Lower front cover of an indoor robot; battery and safety scanner come out behind it, so it must come off easily. Datum: mid-plane x, z from the floor, y rearward with the drive axle at y 14.

- Outer face, flush with its neighbours: y −385 at z 56, −400 at 150, −389 at 230, −359 at 347.
- Side skirts begin at x ±239. Their screws, 4 mm thread-forming, enter this part at x ±247, z 75 and 250.
- Chassis top at z 106: M4 at (±224, −335). Deck edge at y −345, z 322 to 330.
- The scanner, 106 wide, has its front at y −336. It looks out above z 347, and the gap before it needs a floor.
- A bumper covers z 88 to 231. Its 4.2 mm screws come up and back at 45° at (±130, −388, 187). Two cameras on it, in housings about 100 × 35, reach inward at x ±84, z 168.
- Bumper and cameras: under 2 kg. Yearly: 10.

The face is curved and the back needs pads and slanted ribs, so I print the panel in PA12 nylon, painted, with a 3 mm wall. Its outer face ends 1 mm short of the skirts.

Behind each skirt edge runs a thick strip, up to 15 deep, with pilot holes for the skirt's screws and the panel's. Each strip is a piece of its own, also printed in PA12, and stands on the chassis with a lug, 8 thick. The lugs' holes are 4.8 for M4, because the panel's screws, 454 apart in a printed piece, need that play. The lugs are tightened last, through the panel's opening, before the bumper goes on. Two pads at x ±150 end 1 mm before the deck's edge, so a push on the panel is caught there.

The top edge is a rim 10 deep at z 347. A 3 mm tongue, 106 wide, closes the floor before the scanner.

Behind the bumper the wall is cut away over 429 × 123, which gives the cameras room. Two ribs reach down from above this opening and take the bumper's screws at 45°.

The strips are parted from the panel so that it comes off easily. They lie behind the skirts' edges: in one piece with the panel, they would keep it in place until the bumper, both skirts and the rear safety edge that is bent round their corners were off, 22 screws with the lugs' two. So each strip stays on the robot with its lug. The panel is screwed to the strips from the front, with 4 mm countersunk thread-forming screws, 16 long, at x ±227, z 75 and 250, and comes off with these four and the bumper's two. The model below is the panel alone. Its program also draws the right strip, 0.1 behind the wall; the left one is its mirror image.

The part in build123d (millimetres):

```python
"""Front panel. The strips that carry it are pieces of their own, drawn by make_front_strip."""

import math
from functools import cache
from build123d import *

SKIRT_Z = 56
WAIST_Z = 338
CABINET_Z = 386
SLOT_Z = 347
SLOT_RIM = 10  # the rim under the slot; across the front it is the top of the front panel
FRONT_Y, FRONT_LEAN, CHIN_Z, CHIN_R = -349, 14.5, 230, 320  # the front plane at the cabinet's foot, and the arc below it
WALL = 3
GAP = 1
BOND = 0.1
PANEL_X, FLANK_R, FLANGE_DRAFT, FLANGE_CORNER, CREASE = 239, 5000, 1.5, 10, 14
SKIRT_ROWS = [(40, 339, 256, 80, 402), (58, 347, 256, 74, 408), (80, 355, 256, 64, 414), (115, 355, 256, 54, 421), (160, 355, 256, 52, 424),
              (210, 355, 256, 54, 417), (246, 355, 256, 60, 399), (266, 345, 256, 60, 377), (284, 320, 255, 48, 349), (304, 290, 252, 28, 320),
              (320, 276, 248, 16, 303), (338, 268, 245, 11, 292), (356, 264, 243, 10, 288)]  # height, side, crease, depth of the corner, rear
FLANGE_SCREW_X = 247
FLANGE_SCREWS = (75, 250)
STRIP_SCREW_X, COVER_SCREW = 227, (4.5, 9.1)  # the front panel's screws into its strips, at the heights of the skirt's; clearance and countersink of a 4 mm screw
BUMPER_Z = 88
BUMPER_TOP = 231
BUMPER_SCREW = (130, -388, 187)
HATCH_X, HATCH_Z, HATCH_LAP, HATCH_SCREW_X, HATCH_SCREW_Z = 180, (121, 319), 6, 171, (150, 292)
SAFETY_EDGE, SAFETY_EDGE_Y, SAFETY_EDGE_Z = (560, 30, 70, 3), 423, 105.5  # the length of its straight face, its height, its depth, its carrier
SAFETY_EDGE_SCREWS, SAFETY_EDGE_LEAD = (70, 185), 206
AXLE_Y = 14
CHASSIS_Z, CHASSIS_T, CHASSIS = 100, 6, (610, 718)
DECK_Z = 322
DECK_T = 8
DECK_Y = (-345, 280)
SCANNER = (106, 102, 35)
SCANNER_NOSE = 44
SCANNER_Y = -292
TAB_T = 8
CHASSIS_TABS = {-1: (224, -335), 1: (224, 345)}
PANEL_PAD_X = 150
COARSE_M4 = 4.8  # ISO 273 coarse, in printed pieces whose screws lie far apart


def sin(angle):
    return math.sin(math.radians(angle))


def cos(angle):
    return math.cos(math.radians(angle))


def tan(angle):
    return math.tan(math.radians(angle))


def through(rows, x):
    """The row at x, on smooth curves through the rows that never overshoot them."""
    k = max(0, min(sum(row[0] <= x for row in rows), len(rows) - 1) - 1)
    step, out = rows[k + 1][0] - rows[k][0], []
    t = (x - rows[k][0]) / step
    for i in range(1, len(rows[0])):
        rates = [(b[i] - a[i]) / (b[0] - a[0]) for a, b in zip(rows, rows[1:])]
        slopes = [rates[0], *(2 * p * q / (p + q) if p * q > 0 else 0 for p, q in zip(rates, rates[1:])), rates[-1]]
        out.append((1 + 2 * t) * (1 - t) ** 2 * rows[k][i] + t * (1 - t) ** 2 * step * slopes[k] + t * t * (3 - 2 * t) * rows[k + 1][i] + t * t * (t - 1) * step * slopes[k + 1])
    return out


def brick(x0, x1, y0, y1, z0, z1, on=Plane.XY):
    return on.location * Solid.make_box(abs(x1 - x0), abs(y1 - y0), abs(z1 - z0), Plane((min(x0, x1), min(y0, y1), min(z0, z1))))


def block(x0, x1, y0, y1, z0, z1, mode=Mode.ADD, on=Plane.XY):
    add(brick(x0, x1, y0, y1, z0, z1, on), mode=mode)


def bosses(points, d, z0, z1, mode=Mode.ADD, on=Plane.XY):
    add([on.location * Solid.make_cylinder(d / 2, abs(z1 - z0), Plane((x, y, min(z0, z1)))) for x, y in points], mode=mode)


def holes(points, d, z0, z1, on=Plane.XY):
    bosses(points, d, z0, z1, Mode.SUBTRACT, on)


def pilots(seats, d, depth):
    """Pilot holes for screws that form their own thread."""
    for seat in seats:
        holes([(0, 0)], 0.78 * d, -depth, 1, seat)


def countersinks(seats, bore, head, depth):
    """Clearance holes with 90 degree seats."""
    for seat in seats:
        holes([(0, 0)], bore, -depth, 1, seat)
        add(seat.location * Solid.make_cone(0, head / 2 + 1, head / 2 + 1, Plane((0, 0, -head / 2))), mode=Mode.SUBTRACT)


def seats_on(plane, points, z=0, way=1):
    return [Plane(plane.from_local_coords((x, y, z)), x_dir=plane.x_dir, z_dir=plane.z_dir * way) for x, y in points]


def front_y(z):
    if z >= CHIN_Z:
        return FRONT_Y + (z - CABINET_Z) * tan(FRONT_LEAN)
    return front_y(CHIN_Z) + CHIN_R * cos(FRONT_LEAN) - math.sqrt(CHIN_R ** 2 - (z - CHIN_Z + CHIN_R * sin(FRONT_LEAN)) ** 2)


def skirt_point(s, z):
    """The right flank at height z. s: 0 to 1 front flange, to 2 front corner, to 3 side, to 4 rear corner, to 5 rear flange."""
    side, crease, depth, rear = through(SKIRT_ROWS, z)
    end, way, t = (front_y(z), 1, s) if s < 2.5 else (rear, -1, 5 - s)

    def flank(y):
        return Vector(side - FLANK_R + math.sqrt(FLANK_R ** 2 - (y - AXLE_Y) ** 2), y, z)

    root, start = Vector(PANEL_X - 4, end, z), Vector(crease, end + way * (crease - PANEL_X + 4) * tan(FLANGE_DRAFT), z)
    if t <= 1:
        return root + (start - root) * t
    if t >= 2:
        return flank(front_y(z) + depth + (s - 2) * (rear - front_y(z) - 2 * depth))
    stop, t = flank(end + way * depth), t - 1
    first, second = start + Vector(1, way * tan(CREASE)) * (stop.X - crease) * 0.52, stop + (flank(stop.Y - way) - stop) * depth * 0.46
    return start * (1 - t) ** 3 + first * 3 * t * (1 - t) ** 2 + second * 3 * t * t * (1 - t) + stop * t ** 3


def skirt_normal(s, z):
    here = skirt_point(s, z)
    along = (skirt_point(s + 0.001, z) - here).normalized() + (here - skirt_point(s - 0.001, z)).normalized()
    return along.cross(skirt_point(s, z + 0.1) - skirt_point(s, z - 0.1)).normalized()


@cache
def inset_point(s, z, inset):
    """The point at height z that lies so far under the skin."""
    level = z
    for _ in range(3 if inset else 0):
        normal = skirt_normal(s, level)
        level = z + inset * normal.Z
    point = skirt_point(s, level) - (normal * inset if inset else Vector())
    return Vector(point.X, point.Y, z)


@cache
def flank(inset=0, low=SKIRT_Z - 8, high=WAIST_Z + 7, rows=34):
    """The right half of the lower body."""
    sections = []
    for k in range(rows):
        z = low + (high - low) * k / (rows - 1)
        curves = [Edge.make_spline([inset_point(s + i / 6, z, inset) for i in range(7)], parameters=list(range(7))) for s in (1, 2, 3)]
        rear, front = inset_point(5, z, inset), inset_point(0, z, inset)
        back = [curves[-1] @ 1, rear, Vector(0, rear.Y, z), Vector(0, front.Y, z), front, curves[0] @ 0]
        sections.append(Face(Wire([*curves, *map(Edge.make_line, back, back[1:])])))
    with BuildPart() as body:
        loft(sections)
    return body.part


def end_prism(end, outer, inner, x0, x1, z0, z1):
    """A slice of the front (-1) or rear (1) wall of the lower body, between two depths."""
    levels = [z0 + (z1 - z0) * k / 24 for k in range(25)]
    lines = [[(inset_point(2.5 + 2.5 * end, z, depth).Y, z) for z in levels] for depth in (outer, inner)]
    with BuildPart() as prism:
        with BuildSketch(Plane.YZ.offset(x0)):
            with BuildLine():
                for line in lines:
                    Spline(line)
                for k in (0, -1):
                    Line(lines[0][k], lines[1][k])
            make_face()
        extrude(amount=x1 - x0, dir=(1, 0, 0))
    return prism.part


def flange_seats(end):
    along = (FLANGE_SCREW_X - PANEL_X + 4) / (SKIRT_ROWS[0][2] - PANEL_X + 4)
    s = along if end < 0 else 5 - along
    return [Plane(skirt_point(s, z), z_dir=skirt_normal(s, z)) for z in FLANGE_SCREWS]


def strip_seats():
    """On the front panel's face, where it is screwed to the right strip."""
    normals = [skirt_normal(0, z) for z in FLANGE_SCREWS]
    return [Plane((STRIP_SCREW_X, front_y(z), z), x_dir=(1, 0, 0), z_dir=(0, normal.Y, normal.Z)) for z, normal in zip(FLANGE_SCREWS, normals)]


def skirt_trim(grow=0):
    """The right skirt's edge from the front; the upper corner of its flanges is round."""
    with BuildPart() as trim:
        with BuildSketch(Plane.XZ) as edge:
            with Locations((PANEL_X - grow, SKIRT_Z - grow)):
                Rectangle(200, WAIST_Z - GAP - SKIRT_Z + 2 * grow, align=Align.MIN)
            fillet(edge.vertices().group_by(Axis.Y)[-1].sort_by(Axis.X)[0], FLANGE_CORNER + grow)
        extrude(amount=500, both=True)
    return trim.part


CONTACTS, CONTACT_Z = (120, 32), 73  # the charging contacts hang under the chassis, deep below the safety edge
EDGE_SEAT, EDGE_SCREWS = Plane((0, SAFETY_EDGE_Y, SAFETY_EDGE_Z), x_dir=(-1, 0, 0), z_dir=(0, 1, 0)), [(-x, 0) for x in SAFETY_EDGE_SCREWS]
BUMPER_SEAT, BUMPER_GRIP = Plane(BUMPER_SCREW, x_dir=(1, 0, 0), z_dir=(0, -1, -1)), 6  # in the ceiling of a camera's pocket, where a driver reaches it from the front


def rear_seat(x, z):
    normal = skirt_normal(5, z)
    return Plane((x, skirt_point(5, z).Y, z), x_dir=(-1, 0, 0), z_dir=(0, normal.Y, normal.Z))


def hatch_seats():
    return [rear_seat(HATCH_SCREW_X, z) for z in HATCH_SCREW_Z]


def add_strip(end, outer):
    """The thick strip behind the right skirt's edge, from that depth inward, with its lug on the chassis."""
    (tab_x, tab_y), floor = CHASSIS_TABS[end], CHASSIS_Z + CHASSIS_T
    add(end_prism(end, outer, 5, tab_x - 9, PANEL_X - 1, SKIRT_Z + 4, 266))
    add(end_prism(end, WALL + 0.55, 18, tab_x - 8, FLANGE_SCREW_X + 6, SKIRT_Z + 5, 265))
    block(tab_x - 7, tab_x + 7, tab_y - end * 8, inset_point(2.5 + 2.5 * end, floor + 6, 8).Y, floor, floor + TAB_T)
    holes([(tab_x, tab_y)], COARSE_M4, floor, floor + TAB_T)
    pilots([seat.offset(-WALL) for seat in flange_seats(end)], 4, 17)


@cache
def make_front_strip():
    """The right strip, which stays on the robot when the front panel comes off. The left one is its mirror image."""
    with BuildPart() as strip:
        add_strip(-1, WALL + BOND)
        pilots([seat.offset(-WALL) for seat in strip_seats()], 4, 17)
    return strip.part


@cache
def make_end_panel(end):
    """The lower front panel (-1), behind which battery and scanner slide out, or the rear cover (1), which frames the hatch."""
    # How far out the lug is screwed down, the chassis top, and the heights of the rear cover's hatch
    tab_x, floor, (low, high) = CHASSIS_TABS[end][0], CHASSIS_Z + CHASSIS_T, HATCH_Z
    with BuildPart() as panel:
        add(end_prism(end, 0, WALL, 0, PANEL_X + 3, SKIRT_Z, SLOT_Z if end < 0 else WAIST_Z - GAP))
        add(skirt_trim(GAP), mode=Mode.SUBTRACT)
        block(PANEL_PAD_X - 12, PANEL_PAD_X + 12, DECK_Y[end > 0] + end * GAP, inset_point(2.5 + 2.5 * end, DECK_Z + 4, 1).Y, DECK_Z, DECK_Z + 4)
        if end > 0:
            add_strip(end, 1.5)  # the rear strips are one with the cover
        if end < 0:
            countersinks(strip_seats(), *COVER_SCREW, 6)
            add(end_prism(end, 1.5, SLOT_RIM, 0, PANEL_X + 3, WAIST_Z, SLOT_Z))
            block(0, SCANNER[0] / 2, front_y(WAIST_Z) + WALL, SCANNER_Y - SCANNER_NOSE - GAP, WAIST_Z, WAIST_Z + WALL)  # a tongue that closes the slot's floor before the scanner
            block(0, tab_x - 9.5, -420, -370, BUMPER_Z + 4, BUMPER_TOP - 16, Mode.SUBTRACT)
            face = BUMPER_SEAT.offset(-BUMPER_GRIP)
            with BuildSketch(Plane.YZ.offset(BUMPER_SCREW[0])):
                root = [(front_y(z) + 1.5, z) for z in (BUMPER_TOP + 6, BUMPER_TOP - 15)]
                Polygon(*root, *(tuple(face.from_local_coords((0, v, w)))[1:] for v, w in ((7, 0), (-6, 0), (-6, -16))), align=None)
            extrude(amount=7, both=True)
            pilots([face], 4.2, 13)
        else:
            add(end_prism(end, 1.5, 2 * WALL + 0.2, 0, HATCH_X + 8, low - 8, high + 2))
            add(end_prism(end, -1, WALL + 0.2, 0, HATCH_X, low, high), mode=Mode.SUBTRACT)
            block(0, HATCH_X - HATCH_LAP, DECK_Y[1], 440, low + HATCH_LAP, high - HATCH_LAP, Mode.SUBTRACT)
            for seat in hatch_seats():
                block(-8, 6, -6, 6, -18, -WALL - BOND, on=seat)
                pilots([seat.offset(-WALL)], 4, 16)
            block(0, 200, AXLE_Y + CHASSIS[1] / 2 + GAP, inset_point(5, floor, 2).Y, CHASSIS_Z + 1.5, floor)
            block(0, CONTACTS[0] / 2 + GAP, 400, 440, SKIRT_Z - 1, CONTACT_Z + CONTACTS[1] / 2 + GAP, Mode.SUBTRACT)
            block(0, SCANNER[0] / 2 + GAP, DECK_Y[1], 440, DECK_TOP - GAP, WAIST_Z, Mode.SUBTRACT)
            block(0, 10 - tab_x, -SAFETY_EDGE[1] / 2, SAFETY_EDGE[1] / 2, -8, 0, on=EDGE_SEAT)  # an upright land for the safety edge
            bosses(EDGE_SCREWS, 11, -18, -1, on=EDGE_SEAT)
            pilots(seats_on(EDGE_SEAT, EDGE_SCREWS), 4.2, 16)
            holes([(-SAFETY_EDGE_LEAD, 0)], 6, -12, 1, EDGE_SEAT)
        mirror(about=Plane.YZ)
    return panel.part


DECK_TOP = DECK_Z + DECK_T

result = make_end_panel(-1)
```
